An articulated mining rig can fold at its centre hinge and crush anyone standing there. For service and transport this part holds the two frames straight.

- It pivots on a pin on the front frame, which is the datum. A second pin, 730 mm ahead, holds it when stowed. Turned through 180°, it locks to an eye on the rear frame, 730 mm behind the datum.
- All pins are 45 mm in diameter and upright. Each passes a pair of plates with a gap of 55 mm.
- The locking line runs 523 mm beside the steering axis. Both steering cylinders at full pressure turn the hinge with 96 kNm, either way.
- While it swings, the nearest tyre is more than 950 mm from the datum.
- One person moves it by hand, in mud.
- 40 a year.

The hinge's 96 kNm at 523 mm become 183 kN along the part, in tension or compression. A straight flat bar with an eye at each end does this, cut in one go from 25 mm S355 plate.

It is 130 mm wide with round ends, and its holes are 730 mm apart. They are 46 mm, so a 45 mm pin goes in by hand even with some mud. The pins stand 85 mm out from the frame's side, so the bar clears that by 20 mm. The end sweeps 795 mm, clear of the tyre. The bar weighs 21 kg, of which the pivot carries half as it swings.

Beside a hole, 84 × 25.4 mm remain: 86 MPa in tension. Pushed, the bar buckles over its thin side at π² × 210,000 × 177,500 / 730² = 690 kN, 3.8 times the load.

The eyes set the width. With 183 kN on 25.4 mm of steel that yields at 345 MPa, EN 1993-1-8 asks 10.5 + 2/3 × 46 = 41 mm beyond the hole of a pinned joint and 10.5 + 1/3 × 46 = 26 mm beside it. A bar 90 mm wide would have 22 mm at both; 130 mm leaves 42 mm all round. In shear the steel beyond each hole sees about 86 MPa, and it yields at 199. The eyes must still be proof-loaded before the lock is relied on.

The frames' plates that hold the pins are too small by the same rule. They are 19 mm thick, with 20 mm of steel round 50 mm holes. The bar lies on the lower plate of each pair, which so takes 70% of the load, 128 kN, and needs 9.7 + 2/3 × 50 = 43 mm beyond its hole. Their designer is asked for eyes of 70 mm radius instead of 45 mm, which leave 45 mm. Until the plates have them, the lock must not be relied on.

The part in build123d (millimetres):

```python
"""Lock bar."""

import math
from collections import namedtuple
from functools import cache
from build123d import *

T16 = 15.88
T25 = 25.4
NARROW_FORK = 30.5
Pin = namedtuple("Pin", "d grip bolt")
SMALL = Pin(45, 2 * (NARROW_FORK + T16), 12)  # the pin's diameter, its length through both plates, the thread of its end bolt
LOCK_BAR = (730, 130)  # between its holes; its width, which leaves 42 of steel round each hole


def arc_wire(corners):
    """A closed wire from corners, each a point or an arc (start, middle, end)."""
    edges = []
    for here, after in zip(corners, corners[1:] + corners[:1]):
        if len(here) == 3:
            edges.append(Edge.make_three_point_arc(*here))
        if (after[0] - here[-1]).length > 1e-6:
            edges.append(Edge.make_line(here[-1], after[0]))
    return Wire(edges)


def lug(*rounds):
    """An outline drawn anticlockwise round eyes (x, y, radius) and plain corners (x, y); a negative radius is a hollow."""
    rounds = [(Vector(c[0], c[1]), c[2] if len(c) > 2 else 0) for c in rounds]
    leave = [math.atan2((b - a).Y, (b - a).X) - math.acos((ra - rb) / (b - a).length) for (a, ra), (b, rb) in zip(rounds, rounds[1:] + rounds[:1])]
    corners = []
    for k, (at, r) in enumerate(rounds):
        sweep = (leave[k] - leave[k - 1]) % math.tau - math.tau * (r < 0)
        corners.append([at + Vector(math.cos(t), math.sin(t)) * r for t in (leave[k - 1], leave[k - 1] + sweep / 2, leave[k])] if r else [at])
    return arc_wire(corners)


def circle(d, at=(0, 0)):
    return Wire.make_circle(d / 2, Plane(origin=(at[0], at[1], 0)))


def holes(d, places):
    return [circle(d, at) for at in places]


def flat(outer, *cutouts):
    """The sketch of a plate: its outline less holes and windows, facing +Z."""
    face = Face(outer, [w for c in cutouts for w in (c if isinstance(c, list) else [c])])
    return face if face.normal_at().Z > 0 else -face


@cache
def make_lock_bar():
    long, wide = LOCK_BAR
    with BuildPart() as part:
        extrude(flat(lug((0, 0, wide / 2), (long, 0, wide / 2)), holes(SMALL.d + 1, [(0, 0), (long, 0)])), T25)
    return part.part


result = make_lock_bar()
```
